In a pair of glazed doors, 922 mm high and 22 thick with a 2 mm gap between them, this upright edges the right door at the middle. Heights count from the door's foot: rails 80 and 44 mm deep join it at foot and head, their shoulders 35 mm from the pair's centre line, with tenons 8 thick and 26 long at 14 to 71 and 887 to 908, pegged 15 mm from the shoulder at 29, 64 and 897. Two glazing bars, 6 mm wide behind, meet it at 345 and 613, and 3 mm panes are put in from the back and held by beads 5 wide. A turn latch is fixed in front by two 2.5 x 12 screws, 27 mm from the centre line at 478 and 494, and is pulled with perhaps 50 N; 40 a year.

The shoulders and the gap leave 35 - 1 = 34 mm of width. That is narrow, but the mortises are 27 mm deep and still leave 7 mm of wood at the meeting edge. I use straight-grained cherry, since a bowed stile would open the gap, and rout it on its edge and both faces.

On the inner edge the front half carries moulded lips, 6 mm wide, in three lengths. They are the seats for the panes, and the space behind them takes glass and beads. Sockets 6.1 mm deep in the rear half let the bars be laid in from behind. The 6 mm peg holes are drilled 18 deep from the front and don't come through. At the meeting edge I add a 6 mm bead, rounded outside and set off by a 2 mm groove; its shadow makes the gap less plain. Two pilot holes take the latch.

CAD program (FreeCAD, mm):

```python
"""Right meeting stile, lying on its back: the door's foot is at y = 0, its head toward +y, and its front at z = BOARD."""

import FreeCAD as App
import Part
from FreeCAD import Vector

FIT = 0.1  # play on each side of a glued joint
CORNER = 4  # radius that the router leaves in mortises and at the roots of tenons
TENON = 8
TENON_L = 26
PEG = 6
PEG_L = 18
BOARD = 22
DOOR_H = 922
DOOR_GAP = 1
MEETING = 34
TOP_RAIL = 44
BOTTOM_RAIL = 80
BAR, STICK, QUIRK, OVOLO, MITRE_GAP = 6, 6, 1.5, 5, 0.2
OPEN_H = DOOR_H - TOP_RAIL - BOTTOM_RAIL
LIGHT_H = (OPEN_H - 2 * BAR) / 3
LIGHT_YS = [k * (LIGHT_H + BAR) for k in (-1, 0, 1)]
BAR_YS, OPEN_Y = [k * (LIGHT_H + BAR) / 2 for k in (-1, 1)], BOTTOM_RAIL + OPEN_H / 2
HALF = BOARD / 2
PEG_IN = 15
PEG_YS = (29, 64, DOOR_H - 25)
BEAD_W, BEAD_R, BEAD_QUIRK = 6, 3, 2
PLATE = 1.5
LATCH_Y = 486
LATCH_HOLES = [(27, -8), (27, 8)]
SMALL_SCREW = (2.5, 12)


def edges_along(shape, axis):
    """The straight edges of a block that run along an axis."""
    return [e for e in shape.Edges if abs(e.tangentAt(e.FirstParameter).dot(axis)) > 0.999]


def edges_at(shape, x, z):
    """The edges along y whose middle lies at x and z."""
    return [
        e
        for e in edges_along(shape, Vector(0, 1, 0))
        if abs(e.CenterOfMass.x - x) < 1e-4 and abs(e.CenterOfMass.z - z) < 1e-4
    ]


def holes(body, points, d, top, depth):
    """Blind holes that go down from the height top."""
    return body.cut([Part.makeCylinder(d / 2, depth, Vector(x, y, top - depth)) for x, y in points])


def pilots(body, points, screw, head):
    """Pilot holes for wood screws whose heads lie at the height head."""
    return holes(body, points, round(0.7 * screw[0], 1), head, screw[1] + 0.7)


def sticking(length):
    """A moulded lip that holds a pane: along y, toward +x, mitred at both ends."""
    end = length / 2 - MITRE_GAP
    corners = [(0, -end), (STICK, STICK - end), (STICK, end - STICK), (0, end), (0, -end)]
    outline = Part.makePolygon([Vector(x, y, HALF) for x, y in corners])
    lip = Part.Face(outline).extrude(Vector(0, 0, HALF - QUIRK))
    return lip.makeFillet(OVOLO, edges_at(lip, STICK, BOARD - QUIRK))


def rail_tenon(height):
    """Where a rail's tenon lies, from the rail's inner edge."""
    return 2 * CORNER + 1, height - 2 * CORNER - 6


def stile(width):
    """The inner edge is at x = 0, and the panes are toward +x."""
    body = Part.makeBox(width, DOOR_H, BOARD, Vector(-width, 0, 0))
    body = body.makeFillet(BEAD_R, edges_at(body, -width, BOARD))

    lip = sticking(LIGHT_H)
    body = body.multiFuse([lip.translated(Vector(0, OPEN_Y + y, 0)) for y in LIGHT_YS])

    socket_w, socket_h = 2 * (STICK + FIT), BAR + 2 * FIT
    socket = Part.makeBox(socket_w, socket_h, HALF, Vector(-socket_w / 2, -socket_h / 2, 0))
    socket = socket.makeFillet(BAR / 2, edges_along(socket, Vector(0, 0, 1)))
    for y in BAR_YS:
        body = body.cut(socket.translated(Vector(0, OPEN_Y + y, 0)))

    top = [DOOR_H - TOP_RAIL + y for y in rail_tenon(TOP_RAIL)]
    bottom = sorted(BOTTOM_RAIL - y for y in rail_tenon(BOTTOM_RAIL))
    for low, high in (top, bottom):
        mortise = Part.makeBox(
            TENON_L + 1,
            high - low + 4 * CORNER,
            TENON + 2 * FIT,
            Vector(-(TENON_L + 1), low - 2 * CORNER, HALF - TENON / 2 - FIT),
        )
        mortise = mortise.makeFillet(CORNER, edges_along(mortise, Vector(1, 0, 0)))
        body = body.cut(mortise)

    return holes(body, [(-PEG_IN, y) for y in PEG_YS], PEG, BOARD, PEG_L)


piece = stile(MEETING)
quirk = Part.makeBox(
    BEAD_QUIRK, DOOR_H, BEAD_QUIRK, Vector(BEAD_W - MEETING, 0, BOARD - BEAD_QUIRK)
)
piece = piece.cut(quirk)
piece = pilots(
    piece,
    [(x - DOOR_GAP - MEETING, LATCH_Y + y) for x, y in LATCH_HOLES],
    SMALL_SCREW,
    BOARD + PLATE,
)

result = piece.removeSplitter()
Part.show(result)
```
